Owners of a small rover open its deck to reach a USB port, a card slot and a servo socket, and this part closes that opening flush with the 2 mm deck. It lies on a metal frame that is open from x -65 to -33 over y ±28.5 and on to x -12 over y ±21.5, with M2.5 threads at (±29, ±24.5). A pin socket 50.8 x 5 stands up through it, centred on (0, 24.5). The deck around it needs sound metal at its 3.4 mm screw holes at (-66, ±34), and panel fittings begin at x 43. It bears only the push of a hand, in dry and dusty use; 2,000 a year.

To lie flush it has to be 2 mm thick, like the deck. ABS sheet serves, since it carries only a hand's push and can't short the pins of the socket beside it. It is laser-cut, then drilled and countersunk for M2.5 screws, so that nothing stands up under a computer.

The plate runs from x -70.5 to 35, which covers the opening and all four threads. Its front corners are cut off at 45 degrees: this leaves over 3 mm of deck between the seam and each deck screw's hole, where a square corner would leave about 0.5.

The socket's slot has 0.3 mm of play all round. Two countersinks come within 0.5 mm of the slot's ends at the top face, which is the plate's weakest place. The outline also widens to y 40 along one side.

The part in CadQuery (millimetres):

```python
"""Cover."""

import cadquery as cq

T = 2
M25_CLEAR = 2.9
SEAM = 0.3
COVER_CORNERS = [(-70.5, 15), (-67, 18.5), (-67, 25.5), (-61, 31.5), (-30, 31.5), (-30, 40), (31, 40), (31, 29), (35, 25), (35, -25), (28.5, -31.5),
                 (-14.5, -31.5), (-16, -30), (-20.5, -30), (-22, -31.5), (-61, -31.5), (-67, -25.5), (-67, -18.5), (-70.5, -15)]
HOST_X, HOST_Y = 29, 24.5  # Raspberry Pi pattern, 58 x 49, tapped M2.5 in the frame
HOST_HOLES = [(x, y) for x in (-HOST_X, HOST_X) for y in (-HOST_Y, HOST_Y)]
HEADER_PITCH = 2.54
HEADER_COLUMNS = 20
HEADER_L, HEADER_W = HEADER_PITCH * HEADER_COLUMNS, 5
CSK_D = 5.6  # ISO 10642 M2.5

cover = (
    cq.Workplane("XY")
    .polyline(COVER_CORNERS)
    .close()
    .extrude(T)
    .edges("|Z")
    .fillet(1)
    .faces(">Z")
    .workplane(origin=(0, HOST_Y, T))
    .rect(HEADER_L + 2 * SEAM, HEADER_W + 2 * SEAM)
    .cutThruAll()
    .faces(">Z")
    .workplane(origin=(0, 0, T))
    .pushPoints(HOST_HOLES)
    .cskHole(M25_CLEAR, CSK_D, 90)
)

result = cover
```
